What we need is a removable cap over the hole through which staff reach a photometer's lamp.

- The hole is 70.4 mm in diameter, in a loose plastic cover 3 mm thick.
- One M3 thread insert, 3 mm long and flush with the cover's top, sits 42 mm from the hole's centre.
- The cap also shows a separate decorative disc, 50 mm in diameter and 1.52 mm thick, bonded in level with its top.
- Room light must not shine straight in; a 10 W halogen lamp works below.
- It is wiped with disinfectant and carries no load beyond handling.
- 200 a year, one per machine.

Light and lamp heat rule out a thin clear or soft part. I mill the cap from aluminium plate in two set-ups and anodise it black; at 200 a year that needs no mould.

A round spigot, 70 mm in diameter and 4 mm deep, drops into the hole with 0.2 mm clear all round. It passes right through the 3 mm cover, so light has no straight way in under the rim, and it centres the cap while the screw goes in.

The top is a hexagon on a 54 mm radius with 7 mm rounded corners. It overlaps the hole on every side and leaves room for the screw outside the spigot. It is 7 mm thick, so an M3 x 10 screw fills the 3 mm insert exactly. A recess 50.2 mm wide and 1.52 mm deep takes the disc.

The part in CadQuery (millimetres):

```python
"""Lamp cap. Shuts the way to the photometer's lamp."""

import math
import cadquery as cq

SKIN = 1.52
HEX_R = 54
HEX_H = 7
HEX_SCREW = (42, -98)


def polar(r, degrees):
    return r * math.cos(math.radians(degrees)), r * math.sin(math.radians(degrees))


cap = (
    cq.Workplane("XY")
    .polygon(6, 2 * HEX_R)
    .extrude(HEX_H)
    .edges("|Z")
    .fillet(7)
    .union(cq.Workplane("XY").circle(70 / 2).extrude(-4))
    .faces(">Z")
    .workplane(origin=(0, 0, 0))
    .circle(50.2 / 2)
    .cutBlind(-SKIN)
    .faces(">Z")
    .workplane(origin=(0, 0, 0))
    .pushPoints([polar(*HEX_SCREW)])
    .hole(3.4)
)

result = cap
```
